- The inner half of a small nose wheel, 32 mm in diameter; a dish-shaped outer half presses onto it.
- Datum: inner face, distances outward, mm.
- The outer half seats at 3.2. A ring inside its rim, 30.1 across, and a scalloped tube at its centre must grip this piece by toy-brick studs, 4.88 across and 1.7 high, on the 8 grid.
- An axle, 4.7 across its tips, passes through the centre and is gripped by the outer half only.
- The inner face should accept toy-brick studs, so that the class can add to it.
- Load: 1 N at the rim; free rolling on smooth indoor floors.
- Quantity: two per year.

What the outer half grips decides the stud pattern. A 4 x 4 grid without its corners puts eight studs against the ring, since they reach 12.65 + 2.44 = 15.09 mm from the centre. Four more stand round the tube.

The piece is a 32 mm disc, 3.2 mm thick, printed in PA12 with the studs up. The centre hole is 4.9 mm, 0.2 mm over the axle, because a second tight fit would fight the outer half for the wheel's centre.

The inner face is hollowed 2.0 mm deep and 30.1 mm across, which leaves a 1.2 mm roof and a 0.95 mm rim. Tubes between the stud positions grip whatever the class presses in, and the rim is notched in four places where corner studs would meet it. A 6.5 mm boss, as wide as the tubes, leaves 0.8 mm round the axle hole. The studs decide both sizes. The eight outer ones reach 15.09 mm from the centre, so a 1.2 mm rim, which would start at 14.8 mm, would foul them by 0.29 mm; this one starts at 15.05 mm and grips them by 0.04 mm, as the tubes do on their other side. A 6.8 mm boss would leave the four inner ones 11.31 - 3.40 - 3.26 = 4.66 mm between it and the tubes diagonally outside it, a squeeze of 0.22 mm where 0.08 mm is right; this one leaves them 11.31 - 6.51 = 4.80 mm, which is right for a 4.88 mm stud. For 1 N at the rim these walls are ample.

The model, in OpenSCAD:

```openscad
// Wheel plate. Round 4 x 4 plate with a plain centre hole.

$fn = 96;

M = 8;  // stud pitch
PLATE_H = 3.2;
ROOF = 1.2;
TIGHT = 0.08;  // interference of studs in their sockets, on the diameter
SOCKET_D = 4.8;  // toy-brick stud socket
STUD_D = SOCKET_D + TIGHT;
STUD_H = 1.7;
GRIP_H = PLATE_H - ROOF;  // depth of a socket
TUBE_D = 2 * (M / sqrt(2)) - SOCKET_D;  // tube between four studs
HOLE_D = 4.9;
EDGE = 0.15;  // edge break on top of the studs
NOSE_D = 32;
eps = 0.01;

r = NOSE_D / 2;

module stud() {
    r = STUD_D / 2;
    rotate_extrude()
        polygon([[0, -eps], [r, -eps], [r, STUD_H - EDGE], [r - EDGE, STUD_H], [0, STUD_H]]);
}

module cavity() {
    difference() {
        union() {
            // the rim grips the eight outer studs
            circle(norm([1.5 * M, M / 2]) + SOCKET_D / 2, $fn = 192);
            for (a = [45 : 90 : 315])
                rotate(a) translate([r, 0]) square([M / 2, SOCKET_D], center = true);
        }
        // the middle tube is the boss round the axle hole
        for (x = [-M, 0, M], y = [-M, 0, M])
            translate([x, y]) difference() {
                circle(d = TUBE_D);
                circle(d = SOCKET_D);
            }
    }
}

difference() {
    union() {
        difference() {
            cylinder(r = r, h = PLATE_H, $fn = 192);
            translate([0, 0, -eps]) linear_extrude(GRIP_H + eps) cavity();
        }
        for (x = [-1.5 * M : M : 1.5 * M], y = [-1.5 * M : M : 1.5 * M])
            if (norm([x, y]) < r)
                translate([x, y, PLATE_H]) stud();
    }
    cylinder(d = HOLE_D, h = 2 * M, center = true);
}
```
